Small sensors and cable clips, up to 0.3 kg, are strapped round a robot's painted aluminium tool head and taken off again often; each needs a hard seat that locates it and keeps it off the paint. The head is 100 mm across and has a flat, 20 mm high along its axis and 31 mm long round it, whose middle lies 2.5 mm below the round skin. In that flat is a round-ended pocket for the seat, 26.4 × 10.4 mm and 2.5 mm deep, its length running round the head. The M3 thread at its centre goes through the 4.5 mm wall behind it, into the room for the head's electronics. Each accessory has a flat face with two 3.8 mm pegs, 8 mm to either side of the centre along the pocket. The head is washed down, and 3,000 seats are needed a year.

Repeated fitting would wear soft aluminium, and washing would rust plain steel. So the seat is 304 stainless, laser cut from 3 mm sheet, with no tool to pay for.

Three millimetres in a 2.5 mm pocket leaves the seat 0.5 mm proud of the flat, and the accessory rests on steel instead of paint, as long as its face is less than 20 mm high. A higher one would land on the flat's painted edges, which stand up to 2 mm above the seat. The outline is 26 × 10 mm, a loose fit that drops in by hand, and the pocket's shape stops it from turning.

The two 4 mm holes share their centres with the rounded ends, so 3 mm of metal remains round each. One countersunk M3 × 6 screw in the middle holds the seat. Its sink is 1.7 mm deep, so the head ends flush and the accessory lies flat. The screw reaches 3 mm into the 4.5 mm wall and ends there, clear of the electronics. It goes in with threadlocker on its thread and sealant under its head, or wash water would follow it inside.

The model, in build123d:

```python
"""Accessory pad."""

from build123d import *

CLEAR = {2.5: 2.9, 3: 3.4, 4: 4.5, 5: 5.5, 6: 6.6, 8: 9}  # ISO 273 medium
PAD_L = 26
PAD_W = 10
PAD_T = 3
PAD_PITCH = 16
PAD_HOLE = 4

with BuildPart() as part:
    with BuildSketch():
        SlotOverall(PAD_L, PAD_W)
        with GridLocations(PAD_PITCH, 0, 2, 1):
            Circle(PAD_HOLE / 2, mode=Mode.SUBTRACT)
    extrude(amount=PAD_T)
    with Locations((0, 0, PAD_T)):
        CounterSinkHole(CLEAR[3] / 2, 3.36, counter_sink_angle=90)

result = part.part
```
